- Right-hand bearing of a microscope stand's focus shaft, and the fixed support of the friction brake around it.
- Datum: the column's middle plane, distances outward along the shaft.
- Column: reamed 14 mm hole, with a 22 mm spot face at 32 mm.
- Steel shaft: 9.46 mm journal, from 16 to 43.4 mm.
- Brake collar: M20 x 1 thread, normally from 33.2 to 40.2 mm, screwed outward to tighten.
- Brake washer: 1.5 mm thick, from 41.5 to 43 mm. Its 20.5 mm hole has two flats 18.3 mm apart, and it must slide but not turn.
- Wave spring: between collar and washer, from 39.5 to 41.5 mm. It presses the washer outward against the turning gear carrier, whose face is at 43 mm.
- A gear wheel turns from 43.4 mm outward.
- Loads: about 430 N from the shaft when a hand puts 3 N m on it at a stop; about 62 N along the thread and 0.32 N m on the washer with the brake set for a heavy head.
- Greased bore, dry washer. 3,000 a year.

Three things must share the shaft's axis here: the bearing, the collar's thread and the washer's key. I make them one piece, turned from C360 brass, which runs well on greased steel and threads cleanly.

The seat is 14.045 mm for a press fit in the 14 mm hole, with a tapered lead-in. It ends at a 20 mm shoulder that lands on the spot face and fixes the depth.

The 9.5 mm bore leaves 0.04 mm for the journal, but not if it is finished before pressing: the 0.045 mm of interference in the aluminium column would close it by about 0.025 mm along the seat, and leave only about 0.015 mm. So the bush goes in with a 9.3 mm bore, which is then reamed to 9.5 mm in place. The model below is the bush before pressing, with the 9.3 mm bore. The bore runs the bush's full length, 20.4 mm, so 430 N presses with 430 / (9.5 x 20.4) = 2.2 MPa on average.

Outside the column the same 20 mm diameter carries the M20 x 1 thread. Its last 1.6 mm has two flats, 18 mm apart, that hold the washer against turning and let it follow the spring. They start 0.2 mm before the washer, so it can't catch on their ends. The nose is chamfered to start the collar, and stops at 42.9 mm, half a millimetre short of the gear wheel.

The part in OpenSCAD (millimetres):

```openscad
// Brake bush.

$fn = 96;

bush_tight = 0.045;
gear_gap = 0.1;
right_journal = 9.5;
bush_bore = right_journal - 0.2; // reamed to right_journal once the bush is in the column
bush_d = 14;
bush_in_y = 22.5;
bush_y = 32;
collar_y = 33.2;
collar_t = 6.3;
collar_thread = 20;
wave_gap = 2;
brake_t = 1.5;
brake_flats = 18;
brake_y = collar_y + collar_t + wave_gap;
carrier_y = brake_y + brake_t;

// A solid of revolution about z from its (diameter, z) corners.
module turned(points) {
    rotate_extrude()
        polygon([for (p = points) [p[0] / 2, p[1]]]);
}

bush_seat = [
    [bush_d - 0.6, bush_in_y],
    [bush_d + bush_tight, bush_in_y + 0.8],
    [bush_d + bush_tight, bush_y]
];
bush_flats_y = brake_y - 0.2;
bush_end_y = carrier_y - gear_gap;
brake_bush_nose = [
    [collar_thread, bush_end_y - 0.6],
    [collar_thread - 1.2, bush_end_y]
];

difference() {
    turned(concat(
        [[bush_bore, bush_in_y]],
        bush_seat,
        [[collar_thread, bush_y]],
        brake_bush_nose,
        [[bush_bore, bush_end_y]]
    ));

    // flats that keep the brake washer still
    for (s = [1, -1])
        translate([s * (brake_flats / 2 + 1), 0, bush_flats_y + 1])
            cube([2, collar_thread, 2], center = true);
}
```
